One side of a drone's landing gear, 600 a year. It lies in a plane that leans 16° from upright. In that plane, measure from the feet's axis and from halfway between the legs.

- Leg sockets: upright, bore 25.2 mm, 280 mm ahead and behind. The ends seat 476 mm up in front and 432 mm up behind; each socket grips 32 mm. A 5 mm bolt crosses fore and aft, 14 mm below the end.
- Rubber feet for a 25 mm tube, 86 mm long, centred 299 mm ahead and 281 mm behind.
- Clamps for the cross tubes: 184 mm ahead and 166 mm behind, 44 mm up. Each needs 52 mm of straight 25 mm tube, rising toward the middle at 50°.

Only the feet may touch level ground. A rough landing pushes each foot up with 736 N. Mud, chemicals and hosing are normal.

Feet, clamps and sockets all want a 25 mm tube, so one continuous tube can be the whole skid, with no welds to crack. All its bends lie in one plane and share a 50 mm radius, so one tool bends it, and between bends it is at most turned over.

From each socket the leg bows outward, to 151 mm beyond the front socket and 134 mm beyond the rear one, and returns to a flat of about 113 mm for the foot. Between the feet the tube climbs at 50° through the clamps to a middle span 100 mm up, clear of the ground.

The bow lets a leg flex on landing. At its outermost point 736 N act over 132 mm: 97 N·m. With a 2.5 mm wall the section modulus is 906 mm³, so the stress is about 107 MPa, and the lean adds a little. That is under half the yield of 6061-T6. The tube is bent in the softer T4 temper and aged to T6 afterwards, then drilled 5.1 mm for the leg bolts and anodised.

The model, in build123d:

```python
"""Skid. Flat in its own plane: x along the aircraft toward its tail, y up the legs."""

import math
from build123d import *

REAR_Z, FRONT_Z = 480, 547  # heights above the ground of the drone's rear and front arms, from which its frame is set out
SIDE_H = 60
SIDE_Z = (REAR_Z + FRONT_Z) / 2
FRAME_TOP = SIDE_Z + SIDE_H / 2
CROSS_Y = 280
FORK_HALF = 39
SKID_D = 25
SKID_WALL = 2.5
SKID_BEND = 50
SKID_Z = 20
SKID_LEAN = 16
SKID_Y = -9
SKID_HALF = [(427, 141), (384, SKID_Z), (212, SKID_Z), (128, 116)]
LEG_KNEE_Z = 388
LEG_SOCKET = (6, 38)
LEG_BOLT = 20
UP = (Align.CENTER, Align.CENTER, Align.MIN)
X = Vector(1, 0, 0)
Y = Vector(0, 1, 0)


def cos(degrees):
    return math.cos(math.radians(degrees))


def rod(at, way, d, length, mode=Mode.ADD):
    with Locations(Plane(at, z_dir=way)):
        Cylinder(d / 2, length, align=UP, mode=mode)


def drill(at, way, d, depth):
    rod(at, way, d, depth, Mode.SUBTRACT)


CROSS_Z = (-FORK_HALF, FRAME_TOP - REAR_Z)
LEG_TOPS = (FRONT_Z - CROSS_Z[1], REAR_Z + CROSS_Z[0])  # the undersides of the front and the rear cross beam


def up_skid(z):
    return (z - SKID_Z) / cos(SKID_LEAN)


LEG_ENDS = [(side * CROSS_Y, up_skid(top) - LEG_SOCKET[0]) for side, top in zip((-1, 1), LEG_TOPS)]
SKID_PATH = [LEG_ENDS[0], (-CROSS_Y, up_skid(LEG_KNEE_Z)), *((SKID_Y - y, up_skid(z)) for y, z in SKID_HALF), *((SKID_Y + y, up_skid(z)) for y, z in SKID_HALF[::-1]), (CROSS_Y, up_skid(LEG_KNEE_Z)), LEG_ENDS[1]]

with BuildPart() as skid:
    with BuildLine() as path:
        FilletPolyline(SKID_PATH, radius=SKID_BEND)
    with BuildSketch(Plane(SKID_PATH[0], z_dir=-Y)):
        Circle(SKID_D / 2)
        Circle(SKID_D / 2 - SKID_WALL, mode=Mode.SUBTRACT)
    sweep(path=path.wire())
    for x, y in LEG_ENDS:
        drill((x - 20, y + LEG_SOCKET[0] - LEG_BOLT, 0), X, 5.1, 40)

result = skid.part
```
